- One of two that hold a 60 x 60 x 25 mm fan, 69 g, upright between two fin stacks and guide its air into or out of the fins.
- Datum: the fan's end face is y = 0, with the fins towards -y; x = 0 on the fan's axis; z = 0 on the base plate's top.
- Fan: axis at z = 30.2, bore 57 mm, four 4.3 mm holes on a 50 mm square. Its sides are at x = ±30. Its depth varies a little.
- Fins: start at y = -3.9, 74 mm wide, up to z = 60.2.
- Base plate: M3 threads at (±33.5, 3.9), driven from above.
- Fan and brackets must lift out together, past the fins.
- Indoor air, up to about 50 °C.
- 40,000 a year.

Only 3.9 mm separates fan and fins, yet the air has to widen from 60 to 74 mm. A folded sheet does both jobs: a flat face against the fan, and two wings that flare at 22° to about 72 mm. A top flange closes most of the gap above. Wings and flange stop 0.6 mm short of the fins, so the bracket slides out upward.

Mild steel, 0.8 mm thick, is cheap and takes the tight 0.6 mm bends. A progressive die makes it, and black paint keeps off rust. The mouth is pierced last, so that a whole face carries the blank through the die.

The mouth is a 62 mm circle cut to 55 x 53 mm. That leaves about 2 mm of metal to the bends and to the fan's holes, at the price of covering the edge of the bore.

Each wing ends in a foot beside the fan. Its slot, 3.5 x 4 mm, lets an M3 screw shift 0.5 mm either way along the air, which takes up the scatter of fan and bends.

CAD program (OpenSCAD, mm):

```openscad
// Fan bracket. The fan lies on y = 0; wings and hood open toward the fins at -y.

$fn = 96;

TOP = 60.2;
FAN_S = 60;
FAN_T = 25;
FAN_PITCH = 50;
FAN_HOLE = 4.3;
FAN_Z = TOP - FAN_S / 2;
SHEET = 0.8;
BEND_R = 0.6;
FACE_W = 59;
FACE_LOW = 1.8;
WING_ANGLE = 22;  // the wings flare from the fan's width to the fins'
WING_L = 6.6;
HOOD_W = 57;  // top flange that closes the gap to the fins
HOOD_D = 3.3;
HOOD_RELIEF = 1.8;
MOUTH_D = 62;
MOUTH_W = 55;
MOUTH_H = 53;
FOOT_START = 0.6;
FOOT_END = 7;
FOOT_R = 0.5;
FOOT_X = 33.5;
FOOT_Y = 8.6;
FOOT_SLOT_W = 3.5;  // takes up the scatter of the fan's depth and of two bends
FOOT_SLOT_L = 4;
FAN_HOLES = [for (z = [-1, 1], x = [-1, 1]) [x * FAN_PITCH / 2, FAN_Z + z * FAN_PITCH / 2]];

outer = BEND_R + SHEET;
eps = 0.01;

// Points of an arc, both ends included.
function arc(centre, r, start, end, steps = 24) =
    [for (i = [0 : steps])
        let (a = start + (end - start) * i / steps)
        centre + r * [cos(a), sin(a)]];

// Plan position of a point given along the right wing and out from its fan side.
function wing_point(along, out) = [
    FACE_W / 2 + along * cos(WING_ANGLE) + (out + outer) * sin(WING_ANGLE),
    -outer - along * sin(WING_ANGLE) + (out + outer) * cos(WING_ANGLE)
];

module on_wing() {
    translate([FACE_W / 2, -outer, 0])
        rotate(-WING_ANGLE)
            translate([0, outer, 0])
                children();
}

module mouth_sketch() {
    intersection() {
        circle(d = MOUTH_D, $fn = 192);
        square([MOUTH_W, MOUTH_H], center = true);
    }
}

// half of the face and its bend
module half_face() {
    centre = [FACE_W / 2, -outer];
    difference() {
        translate([0, 0, FACE_LOW])
            linear_extrude(TOP - FACE_LOW)
                polygon(concat(
                    [[-eps, -SHEET], [-eps, 0]],
                    arc(centre, outer, 90, 90 - WING_ANGLE),
                    [wing_point(WING_L, 0), wing_point(WING_L, -SHEET)],
                    arc(centre, BEND_R, 90 - WING_ANGLE, 90)
                ));
        translate([0, 0, TOP])
            cube([FACE_W, 4 * SHEET, 2 * HOOD_RELIEF], center = true);
    }
}

module hood() {
    centre = [-outer, TOP - outer];
    low = TOP - HOOD_RELIEF - eps;
    rotate([90, 0, 90])
        linear_extrude(HOOD_W, center = true)
            polygon(concat(
                [[0, low]],
                arc(centre, outer, 0, 90),
                [[-HOOD_D, TOP], [-HOOD_D, TOP - SHEET]],
                arc(centre, BEND_R, 90, 0),
                [[-SHEET, low]]
            ));
}

// the foot's bend, drawn along x and then set on the wing
module foot_bend() {
    centre = [BEND_R, outer];
    translate([FOOT_START, 0, 0])
        rotate([90, 0, 90])
            linear_extrude(WING_L - FOOT_START)
                polygon(concat(
                    [[-SHEET, FACE_LOW + eps]],
                    arc(centre, outer, 180, 270),
                    arc(centre, BEND_R, 270, 180),
                    [[0, FACE_LOW + eps]]
                ));
}

// The flat of the right foot, from the end of its bend.
module foot() {
    inner_corner = wing_point(FOOT_START, BEND_R);
    outer_corner = wing_point(WING_L, BEND_R);
    linear_extrude(SHEET)
        difference() {
            polygon(concat(
                [inner_corner],
                arc([inner_corner.x + FOOT_R, FOOT_END - FOOT_R], FOOT_R, 180, 90),
                arc([outer_corner.x - FOOT_R, FOOT_END - FOOT_R], FOOT_R, 90, 0),
                [
                    outer_corner,
                    wing_point(WING_L, BEND_R - eps),
                    wing_point(FOOT_START, BEND_R - eps)
                ]
            ));
            translate([FOOT_X, FAN_T / 2 - FOOT_Y])
                hull()
                    for (side = [-1, 1])
                        translate([0, side * (FOOT_SLOT_L - FOOT_SLOT_W) / 2])
                            circle(d = FOOT_SLOT_W);
        }
}

module half_bracket() {
    half_face();
    on_wing() foot_bend();
    foot();
}

difference() {
    union() {
        half_bracket();
        mirror([1, 0, 0]) half_bracket();
        hood();
    }

    // mouth and fan holes
    translate([0, eps, 0])
        rotate([90, 0, 0])
            linear_extrude(SHEET + 2 * eps) {
                translate([0, FAN_Z]) mouth_sketch();
                for (p = FAN_HOLES)
                    translate(p) circle(d = FAN_HOLE);
            }
}
```
